Design the rear cover of a servo motor, which protects the encoder to IP55. z = 0 is the bracket's rear face, z rearward; seen from behind, y up. 50,000 a year.

- Bracket: 62 mm square outline, with a corner relief of 4.25 mm radius round each M5 mounting screw; a round platform, 52.4 mm across and 2.5 mm high, centres the cover. Tapped M3 holes at (±27, ±14.5), for M3 × 45 pan screws with washers.
- Gasket: 1.0 mm free, to be squeezed to 0.8 mm and no further.
- Inside: encoder 51 mm across up to z = 20, then its board, and a wire loop that reaches z = 38.
- Cable exit: a separate boss, glued on top to seal its holes, with a tube 10.9 mm across at z = 33, x = 0, and a peg 2.3 mm across at x = 8.3.
- Four M5 mounting screws on a 70 mm circle, on the diagonals, are reached from behind past the cover.
- Inside temperature about 75 °C.
- Room: to z = 55, screw heads included.

A deep, closed box with screw tubes is a moulding. PC V0 is tough, flame-retardant and keeps its shape at 75 °C.

The wire loop sets the depth: the end wall's inside is at z = 38.9 and its outside at 41. Walls are 1.9 mm and the end 2.1 mm. The sides narrow by half a degree toward the end, and the mould parts at the mouth, where a band 2 mm wide has the bracket's full 62 mm outline. Corner reliefs continue the bracket's and leave the way to the M5 screws open.

The screws run in four tubes joined to the side walls. At the mouth each tube ends in a collar 0.8 mm long, which stops on the bracket and so limits the gasket's squeeze. The tubes also centre the cover on the platform, with about 0.25 mm of play. The heads lie on ledges sunk 2.6 mm into the end, and stand only 0.5 mm proud. The steps that these ledges form inside the box narrow toward the mouth, with sides that lean 2°, so that the mould's core draws out. Leaning 2° the other way, each would be 0.08 mm wider at its mouth side than at the end wall, and would catch the core.

One slide forms the top holes, 11.2 and 2.6 mm, for the boss.

The part in build123d (millimetres):

```python
"""Encoder cover.

z = 0 is the cover's mouth, which lies at z = 0.8 in the brief. LENGTH and the X_ values run along the motor from its mounting face, X_ negative to the rear.
"""

import math
from build123d import *

FLANGE_T = 7
FLANGE_STEP = 1.5
MOUNT_PCD = 70
CAST_DRAFT = 1
MOULD_DRAFT = 0.5
BODY, LENGTH = 62, 124.5
RELIEF_R, RELIEF_SLOPE, EDGE_R = 4.25, 25, 1.4
BODY_L, BRACKET_T, GASKET_GAP = 70.5, 4, 0.8
X_BODY_FRONT = -FLANGE_T - FLANGE_STEP
X_BODY_REAR = X_BODY_FRONT - BODY_L
X_BRACKET_REAR = X_BODY_REAR - BRACKET_T
X_COVER = X_BRACKET_REAR - GASKET_GAP
COVER_L = LENGTH - 0.5 + X_COVER  # the screw heads stand 0.5 proud of its end
M3_CLEAR = 3.4
COVER_BAND = 2
COVER_STEP = 0.5
COVER_WALL = 1.9
COVER_END = 2.1
COVER_SCREW_AT = (27, 14.5)
COVER_TUBE_R = 4.2
COLLAR_D = 5.6
LEDGE_DEPTH, LEDGE_CORNER, LEDGE_R = 2.6, (23, 9), 3.5
X_CABLE = -116
BOSS_TUBE_D = 11
BOSS_PEG_D = 2.4
BOSS_PEG_Y = -8.3
BOSS_PLAY = 0.1


def polar(radius, angle):
    return radius * math.cos(math.radians(angle)), radius * math.sin(math.radians(angle))


def rise(run, angle):
    return run * math.tan(math.radians(angle))


def four_ways(x, y):
    return [(x, y), (-x, y), (-x, -y), (x, -y)]


MOUNT_HOLES = four_ways(*polar(MOUNT_PCD / 2, 45))
COVER_HOLES = four_ways(*COVER_SCREW_AT)
LOW = (Align.CENTER, Align.CENTER, Align.MIN)
HIGH = (Align.CENTER, Align.CENTER, Align.MAX)


def outline(inset=0, edge=None):
    """The motor's section, drawn in by inset all round."""
    half, relief, bolt = BODY / 2 - inset, RELIEF_R + inset, MOUNT_HOLES[0][0]
    floor = lambda x: bolt - relief / math.cos(math.radians(RELIEF_SLOPE)) - rise(x - bolt, RELIEF_SLOPE)
    wall, edge = bolt - relief, EDGE_R - inset if edge is None else edge
    quarter = [(half, floor(half)), (wall, floor(wall)), (wall, half)]
    side = quarter + [(-x, y) for x, y in reversed(quarter)]
    with BuildSketch() as section:
        Polygon(*side, *[(-x, -y) for x, y in side], align=None)
        if edge:
            fillet([v for v in section.vertices() if max(abs(v.X), abs(v.Y)) > half - 0.01], edge)
        fillet([v for v in section.vertices() if abs(abs(v.X) - wall) + abs(abs(v.Y) - floor(wall)) < 0.01], relief)
    return section.sketch


def on_plane(sketch, z):
    return sketch.moved(Pos(0, 0, z))


def drafted(sketch, z, height, angle):
    """A prism of the sketch that starts at z and narrows by the angle."""
    with BuildPart() as prism:
        extrude(on_plane(sketch, z), amount=height, dir=(0, 0, 1))
        draft([f for f in prism.faces() if abs(f.normal_at().Z) < 0.5], Plane.XY.offset(z), math.copysign(angle, height))
    return prism.part


def cover_room_outline():
    """The inside of the cover at its mouth, round the four screw tubes."""
    with BuildSketch() as room:
        add(outline(COVER_STEP + COVER_WALL, 1.5))
        with Locations(*COVER_HOLES):
            Circle(COVER_TUBE_R, mode=Mode.SUBTRACT)
        on_tube = lambda v: abs(math.hypot(abs(v.X) - COVER_SCREW_AT[0], abs(v.Y) - COVER_SCREW_AT[1]) - COVER_TUBE_R) < 0.01
        fillet([v for v in room.vertices() if on_tube(v) and abs(abs(v.Y) - COVER_SCREW_AT[1]) > 0.01], 1.2)
    return room.sketch


def cover_ledges(grown=0):
    """The four steps in the cover's end on which the screw heads lie."""
    size = 20
    with BuildPart() as ledges:
        with BuildSketch(Plane.XY.offset(COVER_L + 1)):
            with Locations(*four_ways(LEDGE_CORNER[0] + size / 2, LEDGE_CORNER[1] + size / 2)):
                RectangleRounded(size + 2 * grown + 0.6, size + 2 * grown + 0.6, LEDGE_R + grown)
        extrude(amount=-LEDGE_DEPTH - 1 - grown, taper=2 if grown else 5)  # both narrow toward the mouth, so that the mould's core and cavity draw off
    return ledges.part


CABLE_FROM = X_COVER - X_CABLE
LEDGE_AT = COVER_L - LEDGE_DEPTH
TUBE_MOUTH = M3_CLEAR + 0.66


def cover_top_holes():
    # Holes for the cable boss's tube and its peg
    with BuildPart() as holes:
        with BuildSketch(Plane.XZ.offset(-BODY / 2)):
            with Locations((0, CABLE_FROM)):
                Circle((BOSS_TUBE_D + 2 * BOSS_PLAY) / 2)
            with Locations((-BOSS_PEG_Y, CABLE_FROM)):
                Circle((BOSS_PEG_D + 2 * BOSS_PLAY) / 2)
        extrude(amount=4, taper=MOULD_DRAFT)
    return holes.part


with BuildPart() as room:
    add(drafted(cover_room_outline(), 0, COVER_L - COVER_END, MOULD_DRAFT))
    add(cover_ledges(COVER_WALL), mode=Mode.SUBTRACT)
with BuildPart() as cover:
    add(drafted(outline(COVER_STEP), COVER_BAND, COVER_L - COVER_BAND, MOULD_DRAFT))
    chamfer(cover.edges().group_by(Axis.Z)[-1], 0.3)
    add(drafted(outline(), 0, COVER_BAND, CAST_DRAFT))
    add(cover_ledges(), mode=Mode.SUBTRACT)
    add(room.part, mode=Mode.SUBTRACT)
    with Locations(*COVER_HOLES):  # four collars pass the gasket and seat on the bracket
        Cylinder(COLLAR_D / 2, GASKET_GAP, align=HIGH)
    with Locations(*[(x, y, -GASKET_GAP) for x, y in COVER_HOLES]):
        Cone(TUBE_MOUTH / 2, M3_CLEAR / 2, LEDGE_AT + GASKET_GAP, align=LOW, mode=Mode.SUBTRACT)
    add(cover_top_holes(), mode=Mode.SUBTRACT)

result = cover.part
```
